Two cables enter a motor's terminal box side by side, and this piece has to keep any pull or twist away from their connectors, which are already fitted when the cables are laid in. Taking the flat faces of two bosses in the lid as datum, with M3 threads at ±17.7 mm, the 12 mm power cable lies at -8 mm and the 8.8 mm feedback cable at +9 mm, both with their axes 3 mm above the faces; a fixed rib bears on them from the far side, 8.45 mm above the faces at the power cable and 7 mm at the other. The jackets should be squeezed by no more than a tenth, there is 11 mm of room below the faces, screw heads included, and 10,000 motors a year need one each.

The squeeze should not depend on how hard someone turns the screws. The clamp is therefore a bar that goes metal to metal onto both bosses, and its saddles set the gap.

The saddle for the power cable is 2.45 mm deep. With the rib at 8.45 mm, that leaves 10.9 mm for a 12 mm jacket. The other is 1 mm deep and leaves 8.0 mm for 8.8 mm. Both jackets are squeezed by 9%. How much pull this holds is to be tested.

The bar is 7 mm wide and 7 mm high, with 4.5 mm left under the deeper saddle. It is open on one side, so the cables are laid in with their connectors on.

Die casting in A380 forms saddles and 3.4 mm screw holes in one pull, without a slide. The castings are tumbled so that no sharp edge cuts a jacket.

The part in CadQuery (millimetres):

```python
"""Cable clamp. Screwed home on its bosses, it squeezes both jackets against the lid's rib.
The screw heads bear on the underside at z = 0; the faces of the bosses are at z = 7."""

import cadquery as cq

CLEAR = {2.5: 2.7, 3: 3.4, 4: 4.5}
LID_H = 28.5
OPENINGS = [(-8, 14), (9, 9)]  # place and size: power, feedback
CABLES = [(x, d) for (x, _), d in zip(OPENINGS, (12, 8.8))]  # place and size
GRIP_SCREW_Y = 17.7
GRIP_W = 7
GRIP_H = 7
GRIP_SEAT = 11.25
GRIP_SQUEEZE = 0.09


def gripped(d):
    """What the clamp leaves of a cable's diameter."""
    return round(d * (1 - GRIP_SQUEEZE), 1)


clamp = (
    cq.Workplane("XY")
    .slot2D(2 * GRIP_SCREW_Y + GRIP_W, GRIP_W, 90)
    .extrude(GRIP_H, taper=2)
)
for y, d in CABLES:
    z = (LID_H - gripped(d) + d) / 2 + GRIP_H - GRIP_SEAT
    clamp = clamp.cut(
        cq.Workplane("YZ").center(y, z).circle(d / 2).extrude(GRIP_W, both=True)
    )

screw_hole = cq.Solid.makeCone(CLEAR[3] / 2 + 0.25, CLEAR[3] / 2, GRIP_H)
screw_holes = (
    cq.Workplane("XY")
    .pushPoints([(0, -GRIP_SCREW_Y), (0, GRIP_SCREW_Y)])
    .eachpoint(lambda loc: screw_hole.moved(loc))
)

result = clamp.cut(screw_holes)
```
